Shaft for the armature of a 720 W mains drill. Positions are from the rear face of the front bearing.

- Bearings: 608 (bore 8, width 7 mm) at 0; 607 (bore 7, width 6 mm), front face 122.5 mm behind.
- Drives a spindle wheel: 40 teeth, normal module 1, 20° pressure angle, 17° left-hand helix, shift -0.75, 10 mm wide, centred 21 mm ahead, 23 mm between centres.
- Carries two brass bushes, bore 10 H7, 9 mm long. The fan's ends 11 mm behind; the commutator's starts 106 mm behind. Both must grip at 120 °C.
- Between the bushes, insulation at least 1 mm thick is moulded round the shaft, inside a core bore of 14.4 mm. It passes on the motor's torque.
- 0.2 N m running, 2.3 N m at stall. Free speed is 28,000 rpm, which must stay below the first critical speed.
- 100,000 a year.

The centre distance settles the tooth count: (4 + 40) / (2 cos 17°) = 23.0 mm, so four right-hand teeth with shift +0.75. Their roots are 3.2 mm across, too small to bore, so the pinion is cut into the shaft.

The material is 42CrMo4, turned from bar. The teeth are planed along the helix, true for 12 mm, and run out behind. Pinion and front seat are induction hardened, because stall puts 2.3 / 0.00209 = 1,100 N on the teeth. An 8 mm radius blends the tips into the cone behind them, where bending is worst.

The body is 12 mm, the stiffest that leaves a 1.2 mm wall of insulation, and is knurled to grip it. Its ends are the shoulders that stop the bushes.

The bush seats are ground to 10.045 h6, at least 0.019 mm tight, of which heat takes about 0.009. The bearing seats are k5. Each shoulder has a relief 0.2 mm deep with a 0.5 mm radius, so the grinding wheel can run out.

The part in CadQuery (millimetres):

```python
"""Shaft. Knurled under the insulation; hardened from the nose to past the front shoulder.

It lies along z, which runs rearward; the rear face of the front bearing is at z = -34.
"""

from math import acos, atan, cos, degrees, pi, radians, sin, tan
import cadquery as cq

NOSE, TAIL, CHAMFER, EDGE = -61, 95, 0.4, 0.1
BODY_D, BODY_START, BODY_END = 12, -23, 72  # the insulated length; its shoulders stop the bushes
FRONT_D, FRONT_START, FRONT_SHOULDER = 8, -44, -34  # k5 seat of a 608 bearing, 8 x 22 x 7
REAR_D, REAR_SHOULDER = 7, 88.5  # k5 seat of a 607 bearing, 7 x 19 x 6
RELIEF_W, RELIEF_DEPTH, RELIEF_R = 1.2, 0.2, 0.5
CENTRE_D, CENTRE_DEPTH = 1.6, 1.4
BUSH_BORE = 10
PRESS = 0.045  # each H7 bush is pressed on a plain ground h6 seat, and stays tight when hot
SEAT_D = BUSH_BORE + PRESS
TEETH, MODULE, HELIX, PRESSURE, SHIFT, BACKLASH = 4, 1, 17, 20, 0.75, 0.1
PINION_D = 6.5
PINION_END = -47
FACE_W = 12
PINION_BLEND = 8  # radius from the tips into the cone behind them, where the tooth force bends the shaft most
PITCH_R = TEETH * MODULE / 2 / cos(radians(HELIX))
BASE_R, ROOT_R = PITCH_R * cos(atan(tan(radians(PRESSURE)) / cos(radians(HELIX)))), PITCH_R + (SHIFT - 1.25) * MODULE
LEAD = round(2 * pi * PITCH_R / tan(radians(HELIX)))
RUN_OUT_SKEW, RUN_OUT_R = 1.5, 3.5  # a gap begins to rise at one flank, then across its floor, on this radius
RUN_OUT = NOSE + FACE_W + RUN_OUT_SKEW + 1  # with room for the cutter's edge


def polar(radius, angle):
    return radius * cos(radians(angle)), radius * sin(radians(angle))


def gap_angle(radius):
    """Half the angle of a tooth gap at that radius."""
    at_pitch, here = [tan(acos(BASE_R / r)) - acos(BASE_R / r) for r in (PITCH_R, radius)]
    return degrees((pi / 2 - 2 * SHIFT * tan(radians(PRESSURE)) + BACKLASH / MODULE) / TEETH + here - at_pitch)


GAP = [(ROOT_R, 0), (ROOT_R + 0.01, 7), (ROOT_R + 0.08, 12), (ROOT_R + 0.21, 14.3),
       *[(BASE_R + k / 5, gap_angle(BASE_R + k / 5)) for k in range(9)]]


def gap_point(radius, angle, z):
    skew = max(-RUN_OUT_SKEW, min(angle / 360 * LEAD, RUN_OUT_SKEW))
    rise = min(max(z + skew - RUN_OUT, 0) ** 2 / (2 * RUN_OUT_R), FRONT_D / 2)
    return polar(radius + rise, angle + 360 * (z - NOSE) / LEAD)


def gap_outline(z):
    left, right = [[gap_point(r, way * a, z) for r, a in GAP] for way in (-1, 1)]
    points = left[:0:-1] + right
    return (
        cq.Workplane("XY", origin=(0, 0, z))
        .spline(points, parameters=[float(k) for k in range(len(points))])
        .lineTo(*gap_point(FRONT_D * 2, 0, z))
        .close()
        .val()
    )


# The knurl is drawn smooth
pinion, front, body, seat, rear = [d / 2 for d in (PINION_D, FRONT_D, BODY_D, SEAT_D, REAR_D)]
gap = cq.Solid.makeLoft([gap_outline(z) for z in range(NOSE - 1, FRONT_START + 4)])


def relief(radius, shoulder, way):
    floor = radius - RELIEF_DEPTH
    return [(radius, shoulder - way * RELIEF_W), (floor, shoulder - way * (RELIEF_R + RELIEF_DEPTH)), (floor, shoulder)][::way]


shoulders = [(front, FRONT_SHOULDER, 1), (seat, BODY_START, 1), (seat, BODY_END, -1), (rear, REAR_SHOULDER, -1)]
points = [(0, NOSE + CENTRE_DEPTH), (CENTRE_D / 2, NOSE), (pinion - CHAMFER, NOSE), (pinion, NOSE + CHAMFER),
          (pinion, PINION_END), (front, FRONT_START), *relief(*shoulders[0]),
          (seat - EDGE, FRONT_SHOULDER), (seat, FRONT_SHOULDER + EDGE), *relief(*shoulders[1]),
          (body, BODY_START), (body, BODY_END), *relief(*shoulders[2]),
          (seat, REAR_SHOULDER - CHAMFER), (seat - CHAMFER, REAR_SHOULDER), *relief(*shoulders[3]),
          (rear, TAIL - CHAMFER), (rear - CHAMFER, TAIL), (CENTRE_D / 2, TAIL), (0, TAIL - CENTRE_DEPTH)]
profile = cq.Sketch().polygon([*points, points[0]])
for r, z, _ in shoulders:
    profile = profile.vertices(cq.selectors.NearestToPointSelector((r - RELIEF_DEPTH, z, 0))).fillet(RELIEF_R).reset()
profile = profile.vertices(cq.selectors.NearestToPointSelector((pinion, PINION_END, 0))).fillet(PINION_BLEND).reset()

shaft = cq.Workplane("XZ").placeSketch(profile).revolve(360, (0, 0, 0), (0, 1, 0))
gaps = cq.Workplane("XY").polarArray(0, 0, 360, TEETH).eachpoint(lambda loc: gap.moved(loc))

result = shaft.cut(gaps)
```
